Instruments hang on a crawler's round mast, on arms with half a clamp each. This part is the other half, the same for all four arms; 80 a year.

- Datum: mast axis, x away from the arm, z up from the clamp's lower face, mm.
- Mast: drawn tube, 31.75 diameter, hard anodised.
- Arm: 25.4 high, 64 wide, its half bore ending 1 short of the mast's centre plane. Two M6 threads 16 deep at y ±24, z 12.7.
- M6 × 40 screws come from this part's side.
- Worst load: a 350 diameter float is pushed under by a wave and lifts its arm with 225 N, 215 from the mast's axis. The clamp must not slip.
- Arms are moved along the mast from time to time.
- Salt water, surf.

The arm's half already fixes the height, the width and the screws. What remains is to grip the tube without marking it. A block of 6061-T6 bar is milled to 64 × 25.4 mm with a half bore of 31.75, then cross-drilled, tumbled and hard anodised like the mast.

The block starts 1 mm off the mast's centre plane. With the arm's own 1 mm that leaves a 2 mm gap, so the screws always close on the tube and never on each other's halves.

At 3 kN in each screw the halves press with 6 kN. Friction of 0.15 on both sides holds 1.8 kN along the mast, against 225 N. The float's 48 N m of tilt needs about 2.8 kN at the clamp's edges, also below 6.

The block reaches 25 mm from the axis. That leaves 9 mm behind the bore, and lets an M6 × 40 screw enter the arm's thread by 14 mm. The 6.6 mm holes are plain, and the outer corners are rounded by 2 mm.

The model, in OpenSCAD:

```openscad
// Clamp cap.

$fn = 96;

SLAB = 25.4;
CLEAR_M6 = 6.6;
MAST_D = 31.75;
CLAMP_W = 64;
CLAMP_BOLTS = 48;
CLAMP_GAP = 1;
CLAMP_CAP_L = 25;
CORNER_R = 2;
BOTH = [1, -1];
eps = 0.01;

// The half of a mast clamp on the +x side of the mast.
module clamp_half() {
    difference() {
        linear_extrude(SLAB) children();
        translate([0, 0, -eps]) cylinder(d = MAST_D, h = SLAB + 2 * eps);
    }
}

module clamp_block(length = CLAMP_CAP_L) {
    hull() {
        translate([CLAMP_GAP, -CLAMP_W / 2])
            square([length - CLAMP_GAP - CORNER_R, CLAMP_W]);
        for (k = BOTH)
            translate([length - CORNER_R, k * (CLAMP_W / 2 - CORNER_R)])
                circle(CORNER_R);
    }
}

module clamp_holes() {
    for (k = BOTH)
        translate([CLAMP_GAP - eps, k * CLAMP_BOLTS / 2, SLAB / 2])
            rotate([0, 90, 0])
                cylinder(d = CLEAR_M6, h = CLAMP_CAP_L + eps);
}

difference() {
    clamp_half() clamp_block();
    clamp_holes();
}
```
